The cover of a quilted headboard must be drawn 3 mm into its padding along each seam and held there for the life of the bed. Measured back from the cover's face, the fabric is 1 mm thick, the foam pads 25 mm with a 12 mm gap between them at the seam, and the plywood board 9 mm; the board has a slot 230 x 6 mm behind the seam, and its back can be reached for stapling. The holding piece is sewn to the seam before the cover is laid on. It takes the steady pull of the stretched fabric, which eases and returns when people lean back. There are 35 such places a bed, or 35,000 a year.

Something flexible has to pass a narrow gap, be pulled tight from behind and then stay put. Woven tape 1 mm thick does this, and needs only cutting to length and one fold.

It is 220 mm long, which passes the slot's 230 mm with room at both ends and spreads the pull along the seam. One leg, about 32 mm, runs from the sunken seam through foam and board. The other is folded over the slot's edge and lies 25 mm on the back of the board, enough for a row of four staples.

The fold matters: the cover's pull runs along the board there, so it loads the staples in shear and does not draw them straight out.

CAD program (FreeCAD, mm):

```python
"""Seam tape. Along x; its tail is folded over behind the board.

z = 0 is the back of the tail, 36 mm behind the cover's face; z points toward that face.
"""

import math

import FreeCAD as App
import Part
from FreeCAD import Vector

SEAM = 3
SEAM_TAPE_L = 220  # sewn into each seam, drawn through a slot in the board and stapled behind
SEAM_SLOT = (SEAM_TAPE_L + 10, 6)
CLOTH = 1
WRAP = 25
FOAM = 25
BOARD = 9


def bent_angle(a, b, t):
    """Section of a strip with one bend: legs along y and z, inner radius t."""
    inner = 2 * t - t * math.sqrt(0.5)
    outer = 2 * t - 2 * t * math.sqrt(0.5)
    edges = [
        Part.makePolygon([Vector(0, a, 0), Vector(0, a, t), Vector(0, 2 * t, t)]),
        Part.Arc(Vector(0, 2 * t, t), Vector(0, inner, inner), Vector(0, t, 2 * t)).toShape(),
        Part.makePolygon(
            [Vector(0, t, 2 * t), Vector(0, t, b), Vector(0, 0, b), Vector(0, 0, 2 * t)]
        ),
        Part.Arc(Vector(0, 0, 2 * t), Vector(0, outer, outer), Vector(0, 2 * t, 0)).toShape(),
        Part.makeLine(Vector(0, 2 * t, 0), Vector(0, a, 0)),
    ]
    return Part.Face(Part.Wire([e for shape in edges for e in shape.Edges]))


section = bent_angle(
    SEAM_SLOT[1] / 2 + WRAP,
    CLOTH + BOARD + FOAM - SEAM + 0.3,
    CLOTH,
)
section.translate(Vector(-SEAM_TAPE_L / 2, -CLOTH / 2, 0))
result = section.extrude(Vector(SEAM_TAPE_L, 0, 0))
Part.show(result)
```
